A battery-driven pallet wrapping robot needs a cross wall between its battery bay and its drive bay. Sizes run from the centre plane (y, right positive) and the floor (z), in mm.

- It joins side walls with inner faces at y ±358.2, a battery shelf in front (z 146 to 152), and two side members (y ±275 to ±281) and the deck behind. Its top is flush with the deck at z 255.
- It holds two flanged ball bushes, 28.6 outside, at y ±258, z 79, each by four M4 screws at 45° on a 39.7 circle. They must be free to line up on the bumper's rods.
- The bumper's ends pass outside y ±299, up to z 140.
- Two fork tubes, 127 × 50.8, pass through at y ±150, z 66. Each lifts with up to 1.7 kN.
- An M12 × 1.5 cable gland sits at y 235, z 125.
- Ground clearance is at least 25.
- 600 a year, for dry indoor use.

Everything this wall does happens in one plane, so it is a flat plate: laser cut, tapped, and powder coated with the welded chassis. I use 6.35 mm S235, which gives the M4 screws eight turns of thread and the gland four.

The lower corners are cut away outside y ±294 and up to z 144. That leaves about 5 mm beside the bumper's ends and 4 mm above them. Above the notches the plate runs out to the side walls.

The bush holes are 29.5 mm, almost 0.5 mm clear all round, so the bushes can settle on their rods before the screws are tightened. The fork tubes get windows with 0.6 mm of play. When the machine is lifted, 1.7 kN presses on a 127 mm edge, only about 2 MPa. The lower edge is at z 30.

CAD program (build123d, mm):

```python
"""Bulkhead, drawn flat: x is the brief's y, y is its height z above the floor, and the thickness runs rearward along z."""

import math
from build123d import *

T5 = 4.76
T6 = 6.35
GLAND_THREAD = 12
SKIRT_Z, DECK_Z = 30, 255
BODY_HALF = 363
BAY_HALF = BODY_HALF - T5
POCKET_Y = 150
POCKET_Z = 66
POCKET = (127, 50.8)
POCKET_CORNER = 4
POCKET_PLAY = 0.6
BUMPER_TOP = 140
BUMPER_NOTCH = [(306, SKIRT_Z), (306, 131), (264, 131), (264, BUMPER_TOP + 4)]  # y, z of a notch in another plate; this wall takes only its top, z 144
BULKHEAD_NOTCH_Y, BULKHEAD_GLAND = 294, (235, 125)  # the bumper's ends pass outside this; y, z of the cable gland
ROD_D = 15.875
ROD_Y = 258
ROD_Z = 79
BUMPER_BUSH = (ROD_D, 28.575, 38.1, 50.8, 39.7)
BUSH_HOLE = 29.5
SIDES = (-1, 1)


def polar(r, degrees):
    return r * math.cos(math.radians(degrees)), r * math.sin(math.radians(degrees))


def holes(d, places):
    """Round holes, as a sketch to subtract."""
    with BuildSketch(mode=Mode.PRIVATE) as sketch:
        with Locations(*places):
            Circle(d / 2)
    return sketch.sketch


def outline(corners, radius=0):
    """A polygon, with its corners rounded."""
    with BuildSketch(mode=Mode.PRIVATE) as sketch:
        with BuildLine():
            FilletPolyline(*corners, radius=radius, close=True) if radius else Polyline(*corners, close=True)
        make_face()
    return sketch.sketch if sketch.sketch.faces()[0].normal_at().Z > 0 else Sketch([-sketch.sketch.faces()[0]])


def bolt_circle(bush, at=(0, 0)):
    return shifted([polar(bush[4] / 2, angle) for angle in range(45, 360, 90)], at)


RODS_AT = [(s * ROD_Y, ROD_Z) for s in SIDES]


def bush_seats():
    """What the bumper's bushes take out of this wall."""
    with BuildSketch(mode=Mode.PRIVATE) as seats:
        add(holes(BUSH_HOLE, RODS_AT))
        add(holes(4, [screw for rod in RODS_AT for screw in bolt_circle(BUMPER_BUSH, rod)]))
    return seats.sketch


def pocket_windows():
    """The fork tubes bear in these when the machine is lifted."""
    with BuildSketch(mode=Mode.PRIVATE) as windows:
        with Locations(*[(s * POCKET_Y, POCKET_Z) for s in SIDES]):
            RectangleRounded(*[size + 2 * POCKET_PLAY for size in POCKET], POCKET_CORNER)
    return windows.sketch


def shifted(points, by):
    return [(x + by[0], y + by[1]) for x, y in points]


right = [(BULKHEAD_NOTCH_Y, SKIRT_Z), (BULKHEAD_NOTCH_Y, BUMPER_NOTCH[-1][1]), (BAY_HALF, BUMPER_NOTCH[-1][1]), (BAY_HALF, DECK_Z)]
with BuildPart() as plate:
    with BuildSketch():
        add(outline([*right, *[(-y, z) for y, z in right[::-1]]]))
        add(holes(GLAND_THREAD, [BULKHEAD_GLAND]), mode=Mode.SUBTRACT)
        add(bush_seats(), mode=Mode.SUBTRACT)
        add(pocket_windows(), mode=Mode.SUBTRACT)
    extrude(amount=T6)

result = plate.part
```
